Two turning lights sit on the ends of one shaft that runs through a toy's gearbox. Measure along y from the centre plane.

Plain plastic bearings hold the shaft at y ±8.5 to ±11.4; their bores will suit your diameter. Plastic hubs for the lights are pushed on from both ends and grip only from y ±19 to ±25. Between the bearings a drive gear turns freely on the shaft, at y 0.2 to 2.2. Beside it a clutch disc, y −0.55 to −5.55, must turn with the shaft but slide 0.75 mm away from the gear. Gear and disc are threaded on from the ends.

The clutch passes 15 mN·m at 23 rpm. A child may lean on one light with 50 N, acting at y 34.7. Quantity: 200,000 a year.

Bending sizes this shaft, and the torque hardly matters. The lean acts 23.3 mm outside the bearing, so 4 mm of steel carries 50 × 23.3 / 6.28 = 185 MPa. At 3 mm it would be about 440 MPa, too much for soft heading wire.

The clutch disc needs a form that turns it and lets it slide. A flat or a slot would weaken the shaft between its bearings. Heading instead swells the wire into a square, 4.2 mm across flats and 5.7 across its rounded corners, so no section is smaller than the wire. The square is 5 mm long, from y −5.55 to −0.55. Because it is larger than the round ends, disc and gear slide on past them.

The rest is plain 4 mm wire, 50 mm long, so that it ends with the hubs' grip at y ±25. Chamfers of 0.3 mm start the hubs.

The model, in build123d:

```python
"""Cross shaft. It stands along Z, which is the brief's y: z = 0 is the end at y -25, and the centre plane lies at z = 25."""

from build123d import *

WHEEL_FACE = 2
SHOULDER = 1  # added to the diameter where shaft() is given a round middle; this shaft has a square instead
CROSS_SHAFT_D, CROSS_SHAFT_L, CROSS_SQUARE = 4, 50, (4.2, 5.7, 5)  # the square on which the clutch disc slides: across flats, across corners, length
SHAFT_CHAMFER = 0.3
GEAR_Y, GEAR_STEP = 9.7, 2.5  # y of the back of the first gears in the train that ends at the drive gear; each further one lies a step toward -y
CLUTCH_H = 0.75


def disc(d, z0, z1, x=0):
    return Solid.make_cylinder(d / 2, z1 - z0, Plane((x, 0, z0)))


def cross_square(play, z0, z1):
    """The cross shaft's square with its rounded corners, or with play the hole that slides on it."""
    flats, corners, _ = CROSS_SQUARE
    with BuildPart() as square:
        with BuildSketch(Plane.XY.offset(z0)):
            Rectangle(flats + play, flats + play)
            Circle((corners + play) / 2, mode=Mode.INTERSECT)
        extrude(amount=z1 - z0)
    return square.part


def shaft(d, length, middle=None):
    """Steel wire with chamfered ends, from z = 0; between the two z of middle it is a shoulder thicker."""
    with BuildPart() as rod:
        Cylinder(d / 2, length, align=(Align.CENTER, Align.CENTER, Align.MIN))
        chamfer(rod.edges().filter_by(GeomType.CIRCLE), SHAFT_CHAMFER)
        if middle:
            add(disc(d + SHOULDER, *middle))
    return rod.part


CAM_GEAR_Y = GEAR_Y - 2 * GEAR_STEP
CLUTCH_Y = CAM_GEAR_Y - GEAR_STEP - WHEEL_FACE - CLUTCH_H  # the disc's face
CROSS_MIDDLE = (CROSS_SHAFT_L / 2 + CLUTCH_Y - CROSS_SQUARE[2], CROSS_SHAFT_L / 2 + CLUTCH_Y)

with BuildPart() as rod:
    add(shaft(CROSS_SHAFT_D, CROSS_SHAFT_L))
    add(cross_square(0, *CROSS_MIDDLE))

result = rod.part
```
